On a robot's wheel axle, a locknut has to press on the inner ring of a ball bearing, but it cannot reach the ring by itself. Taking the bearing's face as zero, the axle's M20 × 1 thread runs from 2.2 to 11 mm away, with a thinner relief between thread and bearing. The nut is 6 mm thick and 32 mm across, but its bevelled face touches only up to 27 mm. The bearing's bore is 25 mm, its inner ring is about 34 mm across, and everything turns inside a fixed 35 mm bore. Side thrust from the wheel reaches 550 N, besides the nut's own tightening. Some damp may get in. The yearly need is 400.

Two gaps have to be bridged. Along the axle, the nut must stay on full thread, so the piece has to be thicker than 2.2 mm. At 3 mm the nut sits from 3 to 9 mm, wholly on the thread. Across the axle, the nut's 27 mm face would meet only the rounded corner of the bearing's 25 mm bore. A ring 32 mm across spreads the force over the bearing's inner ring and still clears the fixed bore by 1.5 mm.

A standard M20 washer is 37 mm across and would not go in. I turn this one from 303 stainless bar and part it off; it needs no coating that could flake into the bearing. The bore is 20.1 mm, to slide over the thread. Edges are chamfered by 0.3 mm. The bearing's corner is rounded by about 1 mm, so the ring touches it from 27 to 31.4 mm across. That is about 200 mm², and 550 N make only 3 MPa. Each 1000 N of the nut's tightening adds 5 MPa: even 5000 N keep the average pressure under 30 MPa. The ring is bent too, as the nut presses inside 27 mm and the bearing holds outside it. Once the ring dishes a little, both forces gather close to that circle. Even 1 mm apart, 5550 N bend it to about 130 MPa at the bore, still below the 200 MPa or so at which 303 yields.

The model, in FreeCAD:

```python
"""Axle nut washer."""

import FreeCAD as App
import Part
from FreeCAD import Vector

AXLE_SPACER = 3

bore = 20.1
d = 32
length = AXLE_SPACER
edge = 0.3

# half section in the XZ plane, with its corners chamfered
points = [
    Vector(bore / 2 + edge, 0, 0),
    Vector(d / 2 - edge, 0, 0),
    Vector(d / 2, 0, edge),
    Vector(d / 2, 0, length - edge),
    Vector(d / 2 - edge, 0, length),
    Vector(bore / 2 + edge, 0, length),
    Vector(bore / 2, 0, length - edge),
    Vector(bore / 2, 0, edge),
]
profile = Part.Face(Part.makePolygon(points + points[:1]))

result = profile.revolve(Vector(0, 0, 0), Vector(0, 0, 1), 360)
Part.show(result)
```
